We need a push button for the top of a floor robot; two go in each, so 100,000 a year. Take the underside of the deck as z 0. The button comes up from below through a 14.5 mm hole in the 2.4 mm deck, then a 14.6 mm hole in a 2 mm inlay whose face is at z 4.4. Under it, on the same axis, stands a key switch with a plunger 3.5 mm across. The plunger's top is at z -1.6 at rest; it moves 0.25 mm and takes 1.6 N. The switch's body ends at z -3.1. The button must not fall out upward, must not hold the switch down, and should be easy to find with a fingertip. It is the one bright accent on a grey panel and gets wiped often.

The button has to float between deck and switch. A flange 16.6 mm across traps it under the 14.5 mm hole, and rests 0.3 mm below the deck, so the deck never presses the switch. A central stem, 2.6 mm across at its end, meets the plunger at z -1.6.

The body is 14 mm across at its foot and tapers slightly, which leaves 0.25 mm all round in the deck and serves as draft. Its rim stands 0.2 mm above the inlay and its face is dished 0.5 mm, so a finger finds it.

It is moulded in ABS, which takes chrome plating well; 20 µm gives the bright face. The body is hollow, with a side wall of about 1.3 mm, to avoid a sink mark under the plating. A solid stem would still cause one: it would be 2.8 mm across at its root, under a face only 1.6 mm thick, so the middle of the dish would sink, and chrome makes that plain to see. The stem is therefore a cross of two ribs, 0.8 mm thick at the root, which is half the face's thickness, and still 2.6 mm across at its end. For draft, the ribs thin to 0.65 mm there. The gate is on the flange, where it stays hidden.

The part in CadQuery (millimetres):

```python
"""Button."""

import math

import cadquery as cq

HEIGHT = 76
PLATE_T = 2
DECK_Z = HEIGHT - PLATE_T
SHELL = 2.4  # thickness of the deck
CEILING = DECK_Z - SHELL
BUTTON_D = 14
BUTTON_FLOAT = 0.3  # a button rests on its switch, so far under the deck
KEYPAD_Z = 65

r, top, flange = BUTTON_D / 2, HEIGHT - CEILING + 0.2, BUTTON_FLOAT + 1.2
dish_r = ((r - 1) ** 2 + 0.5**2) / (2 * 0.5)
dish_x = (r - 1) / 2
dish_z = top - 0.5 + dish_r - math.sqrt(dish_r**2 - dish_x**2)

button = (
    cq.Workplane("XZ")
    .moveTo(0, top - 0.5)
    .threePointArc((dish_x, dish_z), (r - 1, top))  # dished for the finger
    .lineTo(r - 0.5, top)
    .lineTo(r - 0.08, top - 0.4)
    .lineTo(r, -BUTTON_FLOAT)
    .lineTo(r + 1.3, -BUTTON_FLOAT)
    .lineTo(r + 1.3, -flange)
    .lineTo(r - 1.3, -flange)
    .lineTo(r - 1.4, top - 1.9)
    .lineTo(2, top - 2.1)
    .lineTo(0, top - 2.1)
    .close()
    .revolve(360, (0, 0, 0), (0, 1, 0))
)

# the stem is a cross of two thin ribs, so that the dish doesn't sink
stem_z = KEYPAD_Z + 5 - CEILING
rib = (
    cq.Workplane("XY")
    .workplane(offset=stem_z)
    .rect(2.6, 0.65)
    .workplane(offset=top - 2.1 - stem_z)
    .rect(2.8, 0.8)
    .loft()
)
for turn in (0, 90):
    button = button.union(rib.rotate((0, 0, 0), (0, 0, 1), turn))

result = button
```
